On a servo motor, the feedback connector can be swivelled by hand, and that twists the six leads running down through it. This part must hold the leads where they enter the housing, so that the twist stays above it and never pulls on the small plug inside.

It sits in a round hole of 17 mm, just below the connector's foot. The leads are 1 mm thick and come straight down on a radius of 5.8 mm about the hole's centre, at 30°, 70°, 190°, 230°, 270° and 310°. Their far ends already have crimped contacts when they are threaded through. The housing gets warm. The seal against water is elsewhere.

We fit one per motor, 10,000 a year.

The part has to grip both the housing and the leads, yet let crimped contacts through, so it needs a soft material that recovers. Silicone does that and tolerates the heat.

It is a flat disc, 1.5 mm thick and die-cut from sheet. At 17.2 mm it is 0.2 mm larger than its hole and stays in by friction. The six holes are 0.9 mm for 1 mm leads, so each lead is pinched by 0.1 mm.

The holes lie where the leads come down, so no lead has to bend aside. The closest holes are about 4 mm apart, which leaves about 3 mm of silicone between them to stretch when a contact is pulled through.

The part in build123d (millimetres):

```python
"""Feedback grommet."""

import math
from build123d import *

LEAD_HOLE = 17
SIGNAL_CIRCLE_R = 5.8
SIGNAL_PLACES, SIGNAL_USED = 9, (0, 1, 4, 5, 6, 7)
THIN_LEAD = 1
GROMMET_T, GROMMET_GRIP = 1.5, 0.1


def sin(angle):
    return math.sin(math.radians(angle))


def cos(angle):
    return math.cos(math.radians(angle))


def signal_place(k):
    return (SIGNAL_CIRCLE_R * cos(30 + k * 360 / SIGNAL_PLACES), SIGNAL_CIRCLE_R * sin(30 + k * 360 / SIGNAL_PLACES))


leads = [(signal_place(k), THIN_LEAD) for k in SIGNAL_USED]

with BuildPart() as plug:
    with BuildSketch():
        Circle(LEAD_HOLE / 2 + GROMMET_GRIP)
        for place, d in leads:
            with Locations(place):
                Circle((d - GROMMET_GRIP) / 2, mode=Mode.SUBTRACT)
    extrude(amount=GROMMET_T)

result = plug.part
```
